Under each motor of a six-rotor drone hangs a speed controller, 44 x 26 x 9 mm and 32 g, which is taped onto this part and needs air on its underside. Four M3 bolts at (±22, ±19) from the motor's axis come down through 6 mm spacers on the arm's side and a bumper on the outer side, and leave 7.3 mm of their length for this part and a lock nut 4 mm high. It flies in propeller wash with some paint mist, carries no thrust, and is made 18 times a year.

The part is a shelf: it holds 32 g, lets heat out and shouldn't conduct if a lead chafes. Phenolic laminate does that at little mass, drilled and routed from sheet.

At 1.5 mm thick it leaves the nut fully on the bolt, with 1.8 mm to spare. The outline is 56 x 46 mm. That gives the 44 mm controller 6 mm at each end and leaves 2.3 mm of laminate outside the bolt holes at the narrowest place.

Three slots, 18 x 5 mm, lie across the shelf at 12 mm spacing under the controller. Between them stay strips 7 mm wide. The tape must go on these strips and the ends, since tape over the slots would shut the air out. The corners are rounded to 3 mm.

CAD program (build123d, mm):

```python
"""Controller plate."""

from build123d import *

M3_CLEAR = 3.4
THIN_T = 1.5
MOUNT_W = 46
MOUNT_HALF = 30
MOUNT_BOLT_X, MOUNT_BOLT_Y = 22, 19
CUT = Mode.SUBTRACT


def corners(x, y):
    return [(-x, -y), (x, -y), (x, y), (-x, y)]


MOUNT_BOLTS = corners(MOUNT_BOLT_X, MOUNT_BOLT_Y)

with BuildPart() as plate:
    with BuildSketch():
        RectangleRounded(2 * MOUNT_HALF - 4, MOUNT_W, 3)
        with GridLocations(12, 0, 3, 1):
            SlotOverall(18, 5, rotation=90, mode=CUT)  # cooling slots
        with Locations(*MOUNT_BOLTS):
            Circle(M3_CLEAR / 2, mode=CUT)
    extrude(amount=THIN_T)

result = plate.part
```
